- Closes the service opening in the side of a robot's wrist body, and carries the body's rounded outline back beside the cable drum.
- Datum: the wrist body's rear face (forward is positive), the roll axis, and heights above it.
- Sealing face: flat, 86 mm to the left of the axis, looking forward, from the rear face to about 160 mm forward, about 120 mm high beside the opening.
- Opening: 100 × 62 mm, middle 73 forward and 16 up.
- M4 threads: 18 forward at heights 48 and −16; 126 forward at 47 and −15.
- Foam on the face: 1.5 mm, to be squeezed to 1 mm. It starts about 2 mm forward.
- Drum: radius 83 mm, behind the rear face. The wrist turns round it; keep 2 mm clear, and reach back no more than 100 mm.
- Knocks and splash water, no working load. 400 a year.

A curved, hollow shell with no load suits a moulding in ABS, painted to match the body. The skin is 3 mm thick, and the shape opens towards the wrist, so it leaves a plain two-part mould in one direction.

The hood's rim runs in one plane, 87 mm from the axis. That is 1 mm above the sealing face and 4 mm outside the drum. Four feet, 8 mm across and 1 mm high, reach through the foam and stand on the metal round the screws. They set the squeeze at a third, as long as the screws are tightened to no more than 0.5 N m. Each then pulls with about 0.6 kN, which puts 28 MPa on the ABS under its head and 18 MPa on the foot; ABS yields at about 40 MPa. The 3 N m usual for M4 in metal would crush both.

Behind the wrist's rear face the shell has no seat, so a bulkhead about 2 mm thick crosses the inside 4 mm forward of that face. It presses on the foam's rear edge and closes the space over the opening.

The screws stand at the bottom of wells about 9 mm across. This keeps them short and their heads below the skin.

The model, in CadQuery:

```python
"""Wrist hood. x runs forward along the roll axis, y to the left and z up; the wrist body's rear face is at x = 262."""

import math
import cadquery as cq

CLEARANCE = 4.5  # M4

THIN_GAP = 1
WRIST_PARTING = -74
WRIST_LEFT = 86
SIDE_PLANE = cq.Plane(origin=(0, 0, 0), xDir=(1, 0, 0), normal=(0, 1, 0))
WRIST_SKIN = ((176, -52, 36, 84), (182, -56, 41, 101), (198, -58, 45, 112), (226, -60, 50, 115), (244, -60, 68, 116), (262, -60, 86, 117), (300, -60, 91, 118), (350, -58, 92, 116), (400, -56, 90, 104), (430, -54, 85, 84), (450, -50, 64, 54))
WRIST_ROWS = [(x, -high, -low, WRIST_PARTING - 14, left) for x, low, high, left in WRIST_SKIN]
WRIST_POWERS = (4, 2.5)  # above and below the parting
HATCH_MIDDLE = 16
HATCH_THREADS = [(x, HATCH_MIDDLE + s * z) for x, z in ((280, 32), (388, 31)) for s in (-1, 1)]
HOOD_BULKHEAD, HOOD_WALL, HOOD_RIM, HOOD_FEET = 266, 3, WRIST_LEFT + THIN_GAP, 8  # four feet bear through the gasket
HOOD_TOP = 130


def section(x, y0, y1, z0, z1, mid, slope, half_only):
    """The outline across X at x: y0 to y1 wide at height mid, z0 to z1 high. Both halves lean in from mid by slope, the draft."""
    y, half, edges = (y0 + y1) / 2, (y1 - y0) / 2, []
    for high, power in zip((z1 - mid, z0 - mid), WRIST_POWERS):
        lean = min(slope * abs(high), 0.6 * half)
        turns = [k * math.pi / 400 for k in range(401)]
        rise = [abs(math.sin(t)) ** (2 / power) if 0 < k < 400 else 0 for k, t in enumerate(turns)]
        fine = [cq.Vector(x, y + (half - lean * r) * math.copysign(abs(math.cos(t)) ** (2 / power), math.cos(t)), mid + high * r) for t, r in zip(turns, rise)]
        run = [0]
        for a, b in zip(fine, fine[1:]):
            run.append(run[-1] + (b - a).Length)
        points = [fine[0]]
        for k in range(1, 12):
            s = run[-1] * k / 12
            i = sum(r <= s for r in run) - 1
            points.append(fine[i] + (fine[i + 1] - fine[i]) * ((s - run[i]) / (run[i + 1] - run[i])))
        points.append(fine[-1])
        ways = [cq.Vector(0, -lean, way * high).normalized() * (run[-1] / 12) for way in (1, -1)]
        edges.append(cq.Edge.makeSpline(points, tangents=ways, parameters=list(range(13)), scale=False))
    if half_only:
        edges[1] = cq.Edge.makeLine(cq.Vector(x, y0, mid), cq.Vector(x, y1, mid))
    return cq.Wire.assembleEdges(edges)


def even(rows):
    """Rows at even steps, on curves that pass through the given ones and never overshoot them: a loft through uneven sections bulges."""
    steps = [math.hypot(b[0] - a[0], max(abs(v - u) for u, v in zip(a[1:], b[1:]))) for a, b in zip(rows, rows[1:])]
    rates = [[(v - u) / h for u, v in zip(a, b)] for a, b, h in zip(rows, rows[1:], steps)]
    slopes = [rates[0], *([2 * p * q / (p + q) if p * q > 0 else 0 for p, q in zip(a, b)] for a, b in zip(rates, rates[1:])), rates[-1]]
    out, count = [], min(max(round(sum(steps) / 15), 20), 40)
    for i in range(count):
        s, k = i * sum(steps) / (count - 1), 0
        while k < len(steps) - 1 and s > steps[k]:
            s, k = s - steps[k], k + 1
        t, h = s / steps[k], steps[k]
        out.append([(1 + 2 * t) * (1 - t) ** 2 * a + t * (1 - t) ** 2 * h * p + t * t * (3 - 2 * t) * b + t * t * (t - 1) * h * q for a, b, p, q in zip(rows[k], rows[k + 1], slopes[k], slopes[k + 1])])
    return out


def inner(rows, wall):
    """The rows moved in by the wall, measured square to the skin."""
    out = []
    for k, r in enumerate(rows):
        a, b = rows[max(k - 1, 0)], rows[min(k + 1, len(rows) - 1)]
        out.append((r[0], *(r[i] + wall * math.hypot(1, (b[i] - a[i]) / (b[0] - a[0])) * (1 if i % 2 else -1) for i in range(1, 5))))
    return out


def wrist_skin(wall=0, draft=1.5):
    """The smooth wrist body; with wall, the room inside it above the parting, which reaches 1 past it."""
    rows = even(inner(WRIST_ROWS, wall) if wall else WRIST_ROWS)
    mid = WRIST_PARTING - (1 if wall else 0)
    near = [(rows[max(k - 1, 0)], rows[min(k + 1, len(rows) - 1)]) for k in range(len(rows))]
    steep = [min(math.hypot(1, max(abs(b[1] - a[1]), abs(b[2] - a[2])) / (b[0] - a[0])), 4) for a, b in near]
    wires = [section(*r, mid, math.tan(math.radians(draft)) * s, wall > 0).moved(cq.Location(SIDE_PLANE)) for r, s in zip(rows, steep)]
    return cq.Workplane(obj=cq.Solid.makeLoft(wires))


def beyond(y):
    """A block that covers all of the wrist to the left of y."""
    return cq.Workplane("XY").box(300, 60, 200, centered=(True, False, True)).translate((313, y, HATCH_MIDDLE))


def pins(r, y, draft=1):
    """Round pins at the screws, drawn with draft from the top down to y."""
    height = HOOD_TOP - y
    tip = r - height * math.tan(math.radians(draft))
    return cq.Compound.makeCompound([
        cq.Solid.makeCone(r, tip, height, cq.Vector(x, HOOD_TOP, z), cq.Vector(0, -1, 0)) for x, z in HATCH_THREADS
    ])


def hood_room():
    low = WRIST_LEFT - 8
    root = 2.6 / 2
    tip = root - (HOOD_TOP - low) * math.tan(math.radians(0.6))
    bulkhead = (
        cq.Workplane("XY", origin=(HOOD_BULKHEAD, 0, HATCH_MIDDLE))
        .polyline([(-root, HOOD_TOP), (-tip, low), (tip, low), (root, HOOD_TOP)])
        .close()
        .extrude(90, both=True)
    )
    floor = WRIST_LEFT - 6
    room = wrist_skin(HOOD_WALL).intersect(beyond(floor)).cut(bulkhead)
    room = (
        room.edges()
        .filter(lambda e: abs(e.Center().x - HOOD_BULKHEAD) < 2 and e.Center().y > floor + 1)
        .fillet(HOOD_WALL / 2)
    )
    room = room.cut(pins(7.5, low))  # screw wells
    return (
        room.edges("not %LINE")
        .filter(lambda e: e.Center().x > HOOD_BULKHEAD + 5 and e.Center().y > floor + 1)
        .fillet(HOOD_WALL / 2)
    )


feet = (
    cq.Workplane("XZ", origin=(0, HOOD_RIM, 0))
    .pushPoints(HATCH_THREADS)
    .circle(HOOD_FEET / 2)
    .extrude(THIN_GAP)
)
holes = (
    cq.Workplane("XZ", origin=(0, WRIST_LEFT + HOOD_WALL, 0))
    .pushPoints(HATCH_THREADS)
    .circle(CLEARANCE / 2)
    .extrude(HOOD_WALL)
)

result = (
    wrist_skin()
    .intersect(beyond(HOOD_RIM))
    .cut(hood_room())
    .cut(pins(5, WRIST_LEFT + HOOD_WALL))
    .union(feet)
    .cut(holes)
)
```
